Reduce a tiny motor's speed 3:1 and pass it on, inside a greased gearbox for a toy mouse, 300,000 a year. The gear turns freely at 4,000 rpm on a 1 mm steel pin between two faces 5.8 mm apart. Measured from the right face, the motor's 9-tooth pinion (module 0.3, 20°, shift +0.4, tip radius 1.75) covers 0 to 1.3 mm, and the next wheel (27 teeth, shift −0.4, tip radius 4.23) covers 4.6 to 5.6 mm, both at 5.4 mm centres. At the motor end the chamber has a radius of 4.4 mm; stall torque on this gear is about 0.25 N mm.

The two meshes lie at opposite ends of the pin, so the gear is a wheel and a long pinion in one moulding. One piece needs no joint to carry the torque.

The wheel has 27 teeth with a shift of −0.4, and its face is 1.0 mm wide. The pinion has 9 teeth with a shift of +0.4, because so few teeth would otherwise be badly undercut. The opposite shifts keep the standard 5.4 mm centres, and the contact ratio is 1.36.

The gear is 5.6 mm long, which leaves 0.2 mm of end float and lets the pinion span the next wheel fully. Its bore is 1.05 mm for the 1 mm pin, with 0.57 mm of material left under the pinion's teeth.

PA6 is tough enough for such small teeth when a paw jerks the drive, and it runs well in grease. At stall the pinion's tooth force is only 0.25 / 1.35 = 0.19 N.

The model, in CadQuery:

```python
"""First gear. The wheel's end lies on z = 0, 0.1 mm in from the brief's right face with the end float shared equally; z runs toward the next wheel.
The values named _X are measured the same way, but from the joint face of the gearbox's two halves."""

import math
import cadquery as cq

PLAY = 0.1  # between mouldings that sit together
BREAK = 0.2  # chamfers of edges and small shafts' ends
MODULE, PRESSURE, BACKLASH = 0.3, math.radians(20), 0.025
PINION, GEAR = (9, 0.4, 1.75), (27, -0.4, 4.23)
FACE = 1.0
SECOND_X, FIRST_X = -1.9, -6.4
PINION_X = SECOND_X + FACE + PLAY  # where the pinion of the first gear ends
PIN_D = 1.0
PIN_RUN = 0.05


def polar(r, degrees):
    return r * math.cos(math.radians(degrees)), r * math.sin(math.radians(degrees))


def bore(d, depth, lead):
    """A seat with a lead-in at its mouth."""
    return (
        cq.Workplane("XZ")
        .polyline([(0, 0), (d / 2 + lead, 0), (d / 2, lead), (d / 2, depth), (0, depth)])
        .close()
        .revolve(360, (0, 0, 0), (0, 1, 0))
    )


def half_tooth(teeth, shift, r, module=MODULE):
    """Half the angle of an involute tooth at radius r, in degrees."""
    pitch = module * teeth / 2
    involute = lambda radius: math.tan(a := math.acos(min(pitch * math.cos(PRESSURE) / radius, 1))) - a
    return math.degrees((module * (math.pi / 2 + 2 * shift * math.tan(PRESSURE)) - BACKLASH) / (2 * pitch) + involute(pitch) - involute(r))


def spur(teeth, shift, tip):
    pitch, step = MODULE * teeth / 2, 360 / teeth
    root = pitch - MODULE * (1.25 - shift)
    foot = pitch * math.cos(PRESSURE)
    flank = [(r, half_tooth(teeth, shift, r)) for r in (foot, 0.6 * foot + 0.4 * tip, tip)]
    wide = flank[0][1]
    outline = cq.Workplane("XY").moveTo(*polar(foot, -wide))
    for k in range(teeth):
        up, down = [polar(r, k * step - h) for r, h in flank], [polar(r, k * step + h) for r, h in flank[::-1]]
        outline = (
            outline.threePointArc(up[1], up[2])
            .lineTo(*down[0])
            .threePointArc(down[1], down[2])
            .lineTo(*polar(root, k * step + 1.05 * wide))
            .lineTo(*polar(root, (k + 1) * step - 1.05 * wide))
            .lineTo(*polar(foot, (k + 1) * step - wide))
        )
    return outline.close()


length = PINION_X - FIRST_X

result = (
    spur(*GEAR).extrude(FACE)
    .union(spur(*PINION).extrude(length))
    .cut(bore(PIN_D + PIN_RUN, length, BREAK))
)
```
